- Outer wall of the front half of a transport robot's body, 650 mm wide. It must slide off forwards.
- Datum: floor, and the middle of the 900 mm long body. Front is -y.
- It butts against the rear half at y = 80.
- A flat cover closes it at 188 mm height. Between y = -50 and 80 the sides continue up to 292.5 mm, flush.
- Corner lights take the top 17 mm, along 170 mm of each face from both front corners.
- Openings: a touch screen of 188 × 106 mm, right side, at y = -142 and 128 high; a 95 × 56 mm recess, left side, at y = -142 and 124 high; a 54 mm stop-button cup in each side, at y = 15 and 263 high; a camera, 88 × 21 mm, front centre, 133 high.
- Castors sweep 83 mm round (±228, -360). Their arms rock, which brings them up to 2 mm further forward.
- At least 40 mm ground clearance.
- 300 a year.

One strip of 1.5 mm DC01 makes the front and both sides, so no seam shows at the corners. It is about 1.64 m long when flat. All openings are laser-cut first, and the strip is then rolled round two corners of 80 mm outside radius. That needs no press tool, and the castors still clear the front by 5.5 mm, or by about 3.5 mm when their arms have rocked furthest.

The lower edge is 54 mm above the floor. The front stops at 188 mm, flush with the cover, while the two flanks rise to 292.5 mm. This saves a joint beside the stop buttons.

The screen's opening has 0.3 mm of play all round and leaves a strip of about 5 mm below the cover. The top edge is cut down to 171 mm where the lights sit. The sides run straight back to y = 80, so the half can be drawn off forwards.

The part in OpenSCAD (millimetres):

```openscad
// Front skirt. Half the skirt, rolled round two corners. The front half rises into the housing's flanks.

$fn = 96;

LENGTH = 900;
WIDTH = 650;
HALF_L = LENGTH / 2;
HALF_W = WIDTH / 2;
MID_Y = 15;  // centre of housing, deck and lift
SIDES = [-1, 1];
SKIN = 1.5;
FIT_UP = 0.6;
SKIRT_BOTTOM = 54;
SKIRT_TOP = 188;
SKIRT_R = 80;
LID_Z = 293;
HOUSING_TOP = LID_Z - 0.5;
FLANK = 65;  // half the length over which housing and skirt are flush
SEAM_Y = MID_Y + FLANK;
REBATE_H = 17;
REBATE_FACE = 170;  // how far a light's rebate runs from the corner
REBATE_SIDE = 170;
REBATE_Z = SKIRT_TOP - REBATE_H;
PANEL_Y = -142;  // the second screen, in the right side
PANEL_Z = 128;
EYE_Z = 133;  // slot of the front camera
EYE_W = 88;
EYE_H = 21;
CUP_Z = 263;
CUP_D = 54;
RECESS_W = 95;
RECESS_H = 56;
RELEASE_Z = 124;  // a second recess, in the left side opposite the screen, holds the brakes' release switch and its 24 V inlet
GLASS = [188, 106];
eps = 0.1;

module rounded(w, h, r) {
    offset(r) square([w - 2 * r, h - 2 * r], center = true);
}

module slot(w, h) {
    hull()
        for (s = SIDES)
            translate([s * (w - h) / 2, 0]) circle(d = h);
}

module block(xs, ys, zs) {
    translate([min(xs), min(ys), min(zs)])
        cube([abs(xs[1] - xs[0]), abs(ys[1] - ys[0]), abs(zs[1] - zs[0])]);
}

// Plan of the skirt, moved inwards by inset and closed at y = tip.
module outline(inset, tip) {
    half_w = HALF_W - inset;
    hull() {
        for (s = SIDES)
            translate([s * (HALF_W - SKIRT_R), SKIRT_R - HALF_L])
                circle(SKIRT_R - inset, $fn = 360);
        translate([-half_w, tip - 1]) square([2 * half_w, 1]);
    }
}

// U section of the bent sheet.
module channel() {
    difference() {
        outline(0, SEAM_Y);
        outline(SKIN, SEAM_Y + 1);
    }
}

// Cuts a profile, drawn in y and z, through the side wall at s.
module through_side(s, y, z) {
    translate([s * (HALF_W - SKIN / 2), y, z])
        rotate([90, 0, 90])
            linear_extrude(2 * SKIN, center = true) children();
}

difference() {
    translate([0, 0, SKIRT_BOTTOM])
        linear_extrude(HOUSING_TOP - SKIRT_BOTTOM) channel();

    for (s = SIDES)
        block([s * (HALF_W - REBATE_FACE), s * WIDTH], [REBATE_SIDE - HALF_L, -LENGTH], [REBATE_Z, HOUSING_TOP + eps]);
    block([-WIDTH, WIDTH], [-LENGTH, MID_Y - FLANK], [SKIRT_TOP, HOUSING_TOP + eps]);

    translate([0, MID_Y, CUP_Z])
        rotate([0, 90, 0])
            cylinder(d = CUP_D, h = WIDTH + 2 * eps, center = true);

    through_side(-1, PANEL_Y, PANEL_Z)
        rounded(GLASS[0] + FIT_UP, GLASS[1] + FIT_UP, 5.3);

    through_side(1, PANEL_Y, RELEASE_Z)  // for the release's recess
        rounded(RECESS_W, RECESS_H, 2);

    translate([0, SKIN / 2 - HALF_L, EYE_Z])
        rotate([90, 0, 0])
            linear_extrude(2 * SKIN, center = true) slot(EYE_W, EYE_H);
}
```
